The legs of a spray drone hang from its body by level 18 mm tubes with a 0.06 mm powder coat, each held in a split block; this is the removable outer half. Taking the tube's axis as datum, the fixed half's face lies 0.3 mm inboard and has four M3 threads, 11.5 mm either way along the tube and 12.2 mm above and below it; the tube is straight for only 30.4 mm, centred on the block, and the fixed half's foot forms a ceiling 16 mm up. A hard landing pushes the tube up by an estimated 660 N and inboard by 780 N, onto the fixed half. Legs come off from outside for service, in fertiliser spray, and the yearly need is 1,600.

The inboard force falls on the fixed half, so this one has to grip and to share the upward push: at most about 330 N, or 80 N a screw. Milled 6061-T6, anodised, does that easily.

The bore is 18.15 mm, which takes the tube with its coat. The face stops 0.3 mm short of the axis, leaving 0.6 mm between the halves, so the screws squeeze the tube and not the block. Both lips have a 0.5 mm lead-in.

The cap is 30 mm long, to stay on the straight tube, and 31 mm high, which leaves 0.5 mm under the ceiling. It is 12 mm deep from the axis, with 2.9 mm of metal over the tube.

Four open pockets lower the screw heads onto ears 6.7 mm thick, where an M3 x 12 screw reaches well into the thread. The heads are driven from outside. The long outer edges have 2 mm chamfers.

The part in CadQuery (millimetres):

```python
"""Mount cap."""

import math

import cadquery as cq

CLEAR = {2.5: 2.9, 3: 3.4, 5: 5.5}
SPLIT = 0.3  # each half of a clamp stops this short of the tube's axis, so that its screws squeeze
LEAD = 0.5  # lead-in chamfers
LEG_D = 18
JAW_T, JAW_H, JAW_SCREW_Z = 12, 31, 12.2
JAW_BORE = LEG_D + 0.15  # takes the tube's powder coat
MOUNT_L, MOUNT_SCREW_Y, MOUNT_EAR = 30, 11.5, 7
SCALLOP_R = 3.3
JAW_CHAMFER = 2
MOUNT_CAP_SECTION = [(SPLIT, -JAW_H / 2), (JAW_T - JAW_CHAMFER, -JAW_H / 2), (JAW_T, JAW_CHAMFER - JAW_H / 2),
                     (JAW_T, JAW_H / 2 - JAW_CHAMFER), (JAW_T - JAW_CHAMFER, JAW_H / 2), (SPLIT, JAW_H / 2)]


def jaw_section(points):
    """A clamp half about a leg tube that runs along Y, with a lead-in on each lip."""
    r = JAW_BORE / 2
    lip = math.sqrt(r**2 - SPLIT**2) + LEAD
    angle = math.acos(SPLIT / r) - LEAD / r
    x, z = r * math.cos(angle), r * math.sin(angle)
    return (
        cq.Workplane("XZ")
        .polyline([(x, -z), (SPLIT, -lip), *points, (SPLIT, lip), (x, z)])
        .threePointArc((r, 0), (x, -z))
        .close()
    )


scallops = (
    cq.Workplane("YZ")
    .workplane(offset=MOUNT_EAR)
    .rarray(2 * (MOUNT_SCREW_Y + SCALLOP_R), 2 * (JAW_SCREW_Z + SCALLOP_R), 2, 2)
    .rect(4 * SCALLOP_R, 4 * SCALLOP_R)
    .extrude(JAW_T)
    .edges("|X")
    .fillet(SCALLOP_R)
)

screw_holes = (
    cq.Workplane("YZ")
    .rarray(2 * MOUNT_SCREW_Y, 2 * JAW_SCREW_Z, 2, 2)
    .circle(CLEAR[3] / 2)
    .extrude(JAW_T)
)

cap = (
    jaw_section(MOUNT_CAP_SECTION)
    .extrude(MOUNT_L / 2, both=True)
    .cut(scallops)
    .cut(screw_holes)
)

result = cap
```
